In the side of a robot's wrist an idler gear turns on a fixed stub between two other gears. This part is the stub.

Heights are from a spot-faced floor, 26 mm wide, in the aluminium gear housing.
1. The floor has a 15 mm reamed hole, 4.5 mm deep. It opens behind into a pocket 22 mm wide and 3.5 mm deep, reached from the back.
2. A ball bearing 6002 (15 x 32 x 9 mm) sits in the gear, from 6 to 15 mm above the floor. Only its inner ring may be touched.
3. Below the bearing the gear has a 28 mm bore.
4. Both tooth forces push the same way: 705 N together at peak, reversing.
5. A lid closes the room 22 mm above the floor; it is greased.
6. One per robot, 1,000 a year.

With only 4.5 mm of hole, a press fit alone would work loose in aluminium under a reversing load. So I give the stub a 25 mm collar that stands on the floor, and an M5 thread right through it. A screw and washer in the rear pocket pull the collar down; a second pair in front clamps the bearing.

The pressed end is 4 mm long and 15.03 mm in diameter. The journal is 15 mm and 8.5 mm long, so the washer bears on the bearing and not on the stub. The collar is 6 mm high. Its upper edge has a 3 mm chamfer, which leaves a 19 mm shoulder that touches only the inner ring.

At the floor the load acts on a lever of 10.5 mm: 705 x 10.5 / 327 = 23 MPa. I turn it from 42CrMo4 and grind both fits.

The part in build123d (millimetres):

```python
"""Side idler pin, upright along z. The spot-faced floor that its collar stands on is at z = 94, 1 below GEAR_FLOOR."""

import math
from collections import namedtuple
from build123d import *

X, Y, Z = Vector(1, 0, 0), Vector(0, 1, 0), Vector(0, 0, 1)
PITCH = {2.5: 0.45, 3: 0.5, 4: 0.7, 5: 0.8, 6: 1, 8: 1.25, 10: 1.5, 12: 1.75, 16: 2, 20: 2.5}  # ISO 261
CLEARANCE = {2.5: 2.9, 3: 3.4, 4: 4.5, 5: 5.5, 6: 6.6, 8: 9, 10: 11, 12: 13.5, 16: 17.5, 20: 22}  # ISO 273
Bearing = namedtuple("Bearing", "bore outer width")
B6002 = Bearing(15, 32, 9)
TIGHT = 0.015
POINT = 118  # drill point
Holes = namedtuple("Holes", "points out d depth tap pitch tap_depth bore bore_depth sink relief reamed", defaults=(0, 0, 0, 0, 0, 0, 0, False))


def facing(origin, out, across=None):
    """The plane at origin that looks along out."""
    return Plane(origin, x_dir=across if across is not None else Y if abs(out.X) > 0.9 else X, z_dir=out)


def tapped(points, out, m, depth, through=False, pitch=None):
    pitch = pitch or PITCH[m]
    depth += 2.5 * pitch * through
    return Holes([Vector(p) for p in points], out, round(m - pitch + 0.001, 1), depth + 3 * pitch * (not through), m, pitch, depth)


SIDE_X = 86
SPUR_END = 109
SPUR_END_HOLE = tapped([Z * (SPUR_END - 0.5)], Z, 5, 11)
GEAR_FLOOR = 95
SIDE_PIN = [(0, SIDE_X + 4), (7.5 + TIGHT, SIDE_X + 4, 0.5), (7.5 + TIGHT, GEAR_FLOOR - 1), (12.5, GEAR_FLOOR - 1), (12.5, SPUR_END - B6002.width, 3), (7.5, SPUR_END - B6002.width), (7.5, SPUR_END - 0.5, 0.5), (0, SPUR_END - 0.5)]
SIDE_PIN_HOLE = tapped(SPUR_END_HOLE.points, Z, 5, 20.5)


def chamfered(profile):
    """The corners of a half section, with its chamfers."""
    points = []
    for before, here, after in zip(profile[-1:] + profile[:-1], profile, profile[1:] + profile[:1]):
        if len(here) > 2 and here[2]:
            points += [tuple(h + (o - h) * here[2] / math.dist(here[:2], other[:2]) for h, o in zip(here[:2], other)) for other in (before, after)]
        else:
            points.append(tuple(here[:2]))
    return points


def polygon(points):
    return Face(Wire.make_polygon([(*p, 0) for p in points]))


def turn(profile, plane=Plane.XY, mode=Mode.ADD):
    """Revolves a half section about the plane's normal."""
    revolve(plane.location * (Plane.XZ * polygon(chamfered(profile))), Axis(plane.origin, plane.z_dir), mode=mode)


def point_length(d):
    return d / 2 / math.tan(math.radians(POINT / 2))


def drill(*tables):
    """Cuts the holes of these tables; threads are plain, at their major diameter."""
    holes = []
    for h in tables:
        wide = (h.tap or h.d) / 2
        entry = h.bore / 2 or wide
        mouth = ([(h.sink / 2, 0), (entry, entry - h.sink / 2)] if h.sink else [(entry, 0)]) + [(entry, -h.bore_depth), (wide, -h.bore_depth)] * bool(h.bore)
        if h.relief:
            mouth = [(CLEARANCE[h.tap] / 2, 0), (CLEARANCE[h.tap] / 2, -h.relief), (wide, -h.relief - point_length(CLEARANCE[h.tap] - h.tap))]
        depth = max(h.depth, h.tap_depth)
        thread = [(wide, -h.tap_depth)] + [(h.d / 2, -h.tap_depth)] * (depth > h.tap_depth) if h.tap else []
        section = [(0, 0), *mouth, *thread, (h.d / 2, -depth), (0, -depth - point_length(h.d))]
        hole = Solid.revolve(Plane.XZ * polygon(section), 360, Axis.Z)
        holes += [facing(p, h.out).location * hole for p in h.points]
    if holes:
        add(holes, mode=Mode.SUBTRACT)


def turned(profile, *holes):
    """A round piece from its half section and its holes."""
    with BuildPart() as piece:
        turn(profile)
        drill(*holes)
    return piece.part


result = turned(SIDE_PIN, SIDE_PIN_HOLE)
```
